- A spray nozzle hangs on a rod below a drone's motor. This part joins rod to motor housing, and must let the rod swing aside when the nozzle hits stubble, then bring it back.
- Zero is the housing's seat, on the rod's axis: a ring about 30 mm across and two screw bosses, all level.
- Housing: two M3 threads, 15 mm either side of the axis, across the arm. The screws come with flanged steel spacers, 5 mm across, 4.4 mm long under a 7.4 mm rim.
- Rod: 14 mm outside, with its top end 38 mm below zero.
- A 6 mm hose comes up inside the rod and bends at 18 mm radius to leave toward the craft's centre, 14 mm below zero.
- The nozzle's tip is 219 mm below zero.
- -20 to 50 °C; pesticides; 8,000 a year.

It has to be the soft link, so the whole part is rubber. Silicone stays supple at -20 °C, and it is pressed and cured in one piece, with a slide for the side opening.

A flange 40 mm across and 3.5 mm thick covers the housing's ring and both screw bosses. Screws straight onto soft rubber would creep loose. The two 5 mm holes therefore take the spacers, which carry the screws' force and squeeze the flange by 0.6 mm.

The spacers' rims alone wouldn't hold the flange safely, as they would lap the rubber by only 1.2 mm round each hole. With silicone of 2.5 N/mm² modulus, a rod swung 45° bends the neck with about 0.6 Nm; over the 30 mm from one screw to the far edge of the housing's ring, that pulls one rim with 20 N, or 0.9 N/mm², and the flange could slip off over it. A stainless steel ring therefore lies between the flange and the rims: 1.5 mm thick, 40 mm outside, 23 mm inside, with two 5.2 mm holes for the spacers. It holds the flange over some 8 mm all round the neck. Flange and steel ring make 5 mm, which the 4.4 mm spacers squeeze by the 0.6 mm.

The steel ring is a piece of its own, of about 9.5 g, and is asked of the designer of the rod's assembly, one for each rod. It slips up over the neck before the clamp goes on. Its edges must be rounded, because the bent neck leans on the inner one.

Below it a neck about 21 mm across, with a bore of 10 to 11 mm, does the bending. The last 20 mm form a socket of 13.6 mm for the 14 mm rod. It grips by stretch, and leaves room for a clamp round the outside. The rod's end stands on the step where the bore narrows.

A window 9 mm wide and 22 mm high, from 11 to 33 mm below the housing, lets the hose out through its bend without a kink. It also makes the neck softer on that side.

The part in CadQuery (millimetres):

```python
"""Rod root. Soft, so that the rod swings aside when it strikes something. The hose leaves by the window, toward -x. The housing's seat, the brief's zero, lies at z = -26 here; the rod hangs toward -z."""

import cadquery as cq

COVER_FOOT = -26
ROOT_FLANGE_D, ROOT_FLANGE_T, ROOT_D, ROOT_END, ROD_SCREWS = 40, 3.5, 21, -84, [(0, 15), (0, -15)]  # a steel ring, 1.5 thick, lies between the flange and the spacers' rims
SPACER_D = 5
ROD_D = 14
ROD_TOP = -64
WINDOW_Z, WINDOW_SIZE = -48, (9, 22)

under = COVER_FOOT - ROOT_FLANGE_T
root = (
    cq.Workplane("XZ")
    .polyline([
        (5.5, COVER_FOOT), (ROOT_FLANGE_D / 2, COVER_FOOT), (ROOT_FLANGE_D / 2 - 0.3, under), (ROOT_D / 2 + 0.7, under), (ROOT_D / 2, ROD_TOP), (ROOT_D / 2, ROOT_END),
        (ROD_D / 2 - 0.2, ROOT_END), (ROD_D / 2 - 0.2, ROD_TOP), (5, ROD_TOP),
    ])
    .close()
    .revolve(360, (0, 0, 0), (0, 1, 0))
)

window = (
    cq.Workplane("YZ", origin=(-ROOT_D, 0, WINDOW_Z))
    .rect(*WINDOW_SIZE)
    .extrude(ROOT_D)
    .edges("|X")
    .fillet(4)
)
screw_holes = (
    cq.Workplane("XY", origin=(0, 0, under))
    .pushPoints(ROD_SCREWS)
    .circle(SPACER_D / 2)
    .extrude(ROOT_FLANGE_T)
)

result = root.cut(window).cut(screw_holes)
```
